- Two barrel-shaped switches, 6.5 mm across and 25 mm long, must stay pressed to the floors of their blind holes in a robot's tool changer. This part holds them there.
- Datum: an M4 thread in the floor of a pocket.
- Switch holes: 6.6 mm across, 26.2 mm deep, 6.5 mm to either side of the thread on one line.
- An O-ring, 3 mm inside with 1.5 mm cord, lies on each switch and should end up 1.2 mm high.
- A 2 mm lead leaves the middle of each switch through its ring.
- Pocket walls: 10.5 mm from the thread at one end of the line, 19.5 mm at the other, 17 mm to each side.
- Shocks from docking; 400 a year.

The load is only two O-rings squeezed by 0.3 mm, so a flat strip does it. It is laser-cut from 1.9 mm 304 sheet and tumbled, because the leads rub on its edges.

One M4 screw between the switches presses on both alike, through a 4.5 mm hole in the middle. The strip lies flat on the pocket's floor, so the depth of the holes sets the squeeze and not the fitter's hand.

Two 3 mm eyes, 13 mm apart, let the 2 mm leads through and still cover the rings, which are 6 mm across. At 20 mm long the strip leaves 2 mm of metal beyond each eye and clears the nearer wall by 0.5 mm. It is 12 mm wide, with 2 mm corner radii. The eyes are closed, so the leads must be threaded through before they are connected.

The model, in FreeCAD:

```python
"""Sensor plate."""

import FreeCAD as App
import Part
from FreeCAD import Vector

SENSOR_AT = (31, 44)
PLATE_W, PLATE_L, PLATE_T, PLATE_R, PLATE_HOLE, PLATE_EYE = 12, 20, 1.9, 2, 4.5, 3  # it holds them, through an O-ring each
PLATE_PLACE = (0, sum(SENSOR_AT) / 2)
PLATE_EYES = [(0, at - PLATE_PLACE[1]) for at in SENSOR_AT]

plate = Part.makeBox(PLATE_W, PLATE_L, PLATE_T, Vector(-PLATE_W / 2, -PLATE_L / 2, 0))
corners = [e for e in plate.Edges if abs(e.CenterOfMass.z - PLATE_T / 2) < 1e-6]
plate = plate.makeFillet(PLATE_R, corners)

holes = [Part.makeCylinder(PLATE_HOLE / 2, PLATE_T + 2, Vector(0, 0, -1))]
for x, y in PLATE_EYES:
    holes.append(Part.makeCylinder(PLATE_EYE / 2, PLATE_T + 2, Vector(x, y, -1)))
plate = plate.cut(holes)

result = plate
Part.show(result)
```
